A sliding bar pushes the bending die of a hand tool forward, one step per squeeze. Distances run back from its front tip, with the bar at its reference position; it travels 91.6 mm forward and 18.4 mm back from there.

- Guide: 10.5 mm square tunnel. A fixed rib ends the way back 242.4 mm behind the datum.
- Front: enters a 10.2 mm square socket 15 mm deep. An M4 x 9 ball plunger in the underside meets a seat 7.5 mm from the socket's floor.
- Two pawls work from below, at 64 and 77 mm. Their flat faces push forward and hold against return, and each reaches about 0.87 mm into the bar. A squeeze moves the driving one 3.8 mm, of which 1.2 mm is overrun.
- An M4 cap screw with a 7 mm head hangs under the rear end; it meets a floor edge 124 mm behind the datum at full travel.
- Index marks beside the bar at 42, 46, 113 and 117 mm.
- Thrust 3 kN; dust and damp. Yearly need: 4,000.

Drawn 10 mm square bar already has the section I need, so I saw it to 224 mm and mill in the teeth and scale ticks. The teeth decide the material: 3,000 N on 0.87 x 10 mm is about 345 MPa. I use 42CrMo4, induction harden it, temper it at 220 °C and zinc plate it. Plating leaves hydrogen in steel this hard, and teeth could then crack under load, so the bar is baked at 200 °C for 24 hours, starting within 4 hours of plating.

A squeeze offers 3.8 mm less 1.2 mm of overrun, so the pitch is 2.5 mm. Each tooth has a steep flank facing back, for both pawls, and a 30 degree ramp that presses them down as they pass. The teeth are 1.2 mm deep with a 0.4 mm land. There are 48 of them, starting 49 mm from the tip, and the holding pawl finds a tooth up to 89 mm of forward travel.

M4 holes go right through at 7.5 mm for the ball plunger and 219 mm for the stop screw. Two groups of three ticks on top read against the index marks.

The part in FreeCAD (millimetres):

```python
"""Ratchet bar. From its tip back along +x; the steep flanks face back, toward +x."""

import math
import FreeCAD as App
import Part
from FreeCAD import Vector

BAR, BAR_L = 10, 224
PITCH, TOOTH_LAND, RAMP, TEETH = 2.5, 0.4, 30, 48
TOOTH_H = (PITCH - TOOTH_LAND) * math.tan(math.radians(RAMP))
FIRST_TOOTH = 49  # from the tip
TICKS = [first + 4.5 * k for first in (113, 168) for k in range(3)]  # from the tip
TICK_DEPTH = 0.3
CATCH_AT = 7.5
STOP_AT = 219

# side profile: teeth along the bottom, ticks along the top
profile = [(0, -BAR / 2)]
for k in range(TEETH):
    x = FIRST_TOOTH + k * PITCH
    profile += [
        (x, -BAR / 2),
        (x, -BAR / 2 + TOOTH_H),
        (x + PITCH - TOOTH_LAND, -BAR / 2),
    ]
profile += [(BAR_L, -BAR / 2), (BAR_L, BAR / 2)]
for x in reversed(TICKS):
    profile += [
        (x + TICK_DEPTH, BAR / 2),
        (x, BAR / 2 - TICK_DEPTH),
        (x - TICK_DEPTH, BAR / 2),
    ]
profile.append((0, BAR / 2))

points = [Vector(x, -BAR / 2, z) for x, z in profile]
bar = Part.Face(Part.makePolygon(points + points[:1])).extrude(Vector(0, BAR, 0))
for x in (CATCH_AT, STOP_AT):
    bar = bar.cut(Part.makeCylinder(4 / 2, BAR, Vector(x, 0, -BAR / 2)))

result = bar
Part.show(result)
```
